A binocular microscope head has two prism housings that swing to suit the user's eyes. This is the right one. z runs from its rear lid toward the eyepiece; x from the hinge's axis toward the eyepiece's axis, at x 39.5.

- Rear lid at z 0: M2 screws at (57, -6) and (28, ±13.6). It carries an 18 mm wide prism from x -9 to 48.5, up to z 17.4, and on it an 18 mm square block at x 39.5, up to z 35.4.
- Left housing: swings on a face at z 25.75, needs 17 mm radius round the hinge above it, and comes within 75 degrees of this arm. Its hinge bush screws in with thread 20 x 0.75. A 2 mm stop pin stands at x -13.
- Eyepiece flange at z 52.75: M2 screws at (57, -6) and (21.8, 0); 22 mm light opening.

The user swings it with 3 N at its outer end, and may push there with 10 N against the stop. Keep dust and stray light out. 2,000 a year.

Two storeys follow from the neighbours. The lower one, 25.75 mm high, spans hinge and eyepiece and houses the long prism. Above it only the eyepiece end goes on, as a part-round barrel of 22 mm radius centred at x 41. That leaves more than 18 mm free round the hinge for the left housing.

A closed, thin-walled box of this shape at 2,000 a year suits die casting in A380, painted black. It is open only at the rear, so one core forms the inside. Draft is 0.6 degrees outside and 0.9 inside, but 0.8 on both faces of the barrel's round side. Side walls start at 2 to 2.5 mm.

The hinge's wall is 4 mm thick to take the fine thread and the pressed stop pin; the front wall is 3 mm. Bosses for the lid's screws run into the side walls, so they fill and cool with them. Threads, the pin's hole and the light opening are machined from both ends.

The model, in CadQuery:

```python
"""Right housing.

z counts from a point further back on the hinge's axis: the rear lid's face, z 0 in the brief, is at z 44.25 here.
"""

from math import copysign, degrees, radians, tan
import cadquery as cq

WALL = 4
EYE_ARM = 39.5
PIN_HOLE = 1.98
FACE_T = 39
LID_T = 5
KNUCKLE_T = 70
FRONT_T = 97
STOP_R = 13

# Each plan is (x, half width, corner radius) at its two ends
HOUSING_PLAN = [(-16, 16, 15.5), (61, 19.5, 14)]
HOUSING_ROOM = [(-14, 14, 13.5), (58.5, 17.2, 12)]
BARREL_X, BARREL_R, REAR_T = 41, 22, FACE_T + 0.25
LID_SCREWS = [(57, -6), (28, 13.6), (28, -13.6)]
FLANGE_SCREWS = [LID_SCREWS[0], (21.8, 0)]

mouth = REAR_T + LID_T
end = FRONT_T


def slab(plan, start, end, taper):
    """A drafted block on a plan with rounded corners."""
    (x0, y0, _), (x1, y1, _) = plan
    corners = [(x0, -y0), (x1, -y1), (x1, y1), (x0, y0)]
    wire = cq.Wire.makePolygon([cq.Vector(x, y, start) for x, y in corners], close=True)
    for x, _, r in plan:
        wire = wire.fillet2D(r, [v for v in wire.Vertices() if abs(v.X - x) < 1e-6])
    small = wire.offset2D(-(end - start) * tan(radians(taper)))[0]
    small = small.translate(cq.Vector(0, 0, end - start))
    return cq.Workplane(obj=cq.Solid.makeLoft([wire, small], True))


def housing_form(plan, step, end, wall):
    """Full length round the eyepiece's axis, and half length at the knuckle."""
    height = end - step + 1
    barrel = cq.Solid.makeCone(
        BARREL_R - wall + 0.4, BARREL_R - wall, height, cq.Vector(BARREL_X, 0, step), cq.Vector(0, 0, 1)
    )
    notch = (
        cq.Workplane("XY")
        .box(EYE_ARM + 20, 50, height, centered=(False, True, False))
        .translate((-20, 0, step))
        .cut(cq.Workplane(obj=barrel))
    )
    return slab(plan, mouth, end, 0.9 if wall else 0.6).cut(notch)


def lug(x, y, r0, r1, length):
    """A drafted screw boss along z that runs into the nearest wall."""
    toward = (1, 0, 0) if x > EYE_ARM else (0, copysign(1, y), 0)
    root = cq.Plane(origin=(x, y, mouth + length), xDir=toward, normal=(0, 0, -1))
    section = (
        cq.Sketch()
        .push([((20 - r1) / 2, 0)])
        .rect(20 + r1, 2 * r1)
        .reset()
        .vertices()
        .fillet(r1 - 0.1)
    )
    return cq.Workplane(root).placeSketch(section).extrude(length, taper=degrees((r1 - r0) / length))


def bores(points, z, d, depth):
    """Plain holes of one size from height z; a negative depth goes down."""
    return cq.Workplane("XY", origin=(0, 0, z)).pushPoints(points).circle(d / 2).extrude(depth)


room = housing_form(HOUSING_ROOM, KNUCKLE_T - WALL, end - 3, 2.3)
for x, y in LID_SCREWS:
    room = room.cut(lug(x, y, 2.4, 3.8, 60))

housing = housing_form(HOUSING_PLAN, KNUCKLE_T, end, 0).cut(room)

# Knuckle thread M20 x 0.75, eyepiece opening and stop pin
housing = (
    housing
    .cut(bores([(0, 0)], KNUCKLE_T, 20, -WALL))
    .cut(bores([(0, 0)], KNUCKLE_T, 19.25, -(WALL + 2.5 * 0.75)))
    .cut(bores([(EYE_ARM, 0)], FRONT_T, 22, -4))
    .cut(bores([(-STOP_R, 0)], KNUCKLE_T, PIN_HOLE, -WALL))
)

# M2 x 0.4 threads, 6 deep, with their tapping drill 1 deeper
housing = (
    housing
    .cut(bores(LID_SCREWS, mouth, 2, 6))
    .cut(bores(LID_SCREWS, mouth, 1.6, 7))
    .cut(bores(FLANGE_SCREWS, FRONT_T, 2, -6))
    .cut(bores(FLANGE_SCREWS, FRONT_T, 1.6, -7))
)

result = housing
```
